The speed panel of a laboratory evaporator is a plain plastic face with screws, a display and a knob in it. This part gives it a smooth front that can be wiped. Positions are from the centre of the circuit board behind.

- Panel: flat, 105 mm wide at its foot and 107 mm near its top, from 43 mm below the centre to 47 mm above.
- Four countersunk screw heads, 6.7 mm across, flush, at 45 mm to each side and 30 mm up and down. They are to be hidden.
- Display: 28.6 x 16.6 mm, flush, 8 mm left and 6 mm up, with a gap of 0.5 mm round it. Up to 1.5 mm of its edge may be covered; the digits may not.
- Knob: 30 mm across, on a 6 mm shaft, 29 mm right and 9 mm up, in an 8.8 mm hole. Its underside turns 1 mm above the panel.
- Wiped daily with ethanol.
- 1,000 a year.

All that has to be covered is flush, so a thin self-adhesive film is enough. Polyester stands ethanol and rubbing.

The film is 0.25 mm thick, which leaves 0.75 mm under the turning knob. It measures 104 x 88.5 mm and stays 0.5 to 1.5 mm inside the panel's edges, so that a cloth does not catch a corner that hangs over. Its corners are rounded to 1 mm for the same reason. It runs unbroken over the four screw heads.

The display's window is 26 x 14 mm. It laps 1.3 mm over the display on every side, which hides the gap round it and leaves the digits clear.

The shaft's hole is 9 mm, just wider than the panel's own, so no film edge stands out toward the shaft. The knob covers it.

At a thousand a year the film is laser-cut from sheet, without paying for a die.

CAD program (OpenSCAD, mm):

```openscad
// Speed overlay.

$fn = 96;

COLUMN_TOP = 565;
PANEL_BOTTOM = 475;
PANEL_DRAFT = 0.6;
FILM = 0.25;
SPEED_WINDOW = [-8, 6, 26, 14];  // centre x, y, width, height
SPEED_KNOB = [29, 9];
PANEL_Z = PANEL_BOTTOM + 43 * cos(PANEL_DRAFT);  // height of the panel's origin

module rounded_rectangle(width, height, r) {
    offset(r = r)
        square([width - 2 * r, height - 2 * r], center = true);
}

module speed_overlay_plan() {
    low = PANEL_BOTTOM + 0.5 - PANEL_Z;
    high = COLUMN_TOP - 1 - PANEL_Z;
    difference() {
        translate([0, (low + high) / 2])
            rounded_rectangle(104, high - low, 1);
        translate([SPEED_WINDOW[0], SPEED_WINDOW[1]])
            square([SPEED_WINDOW[2], SPEED_WINDOW[3]], center = true);
        translate(SPEED_KNOB)
            circle(r = 4.5);
    }
}

linear_extrude(height = FILM)
    speed_overlay_plan();
```
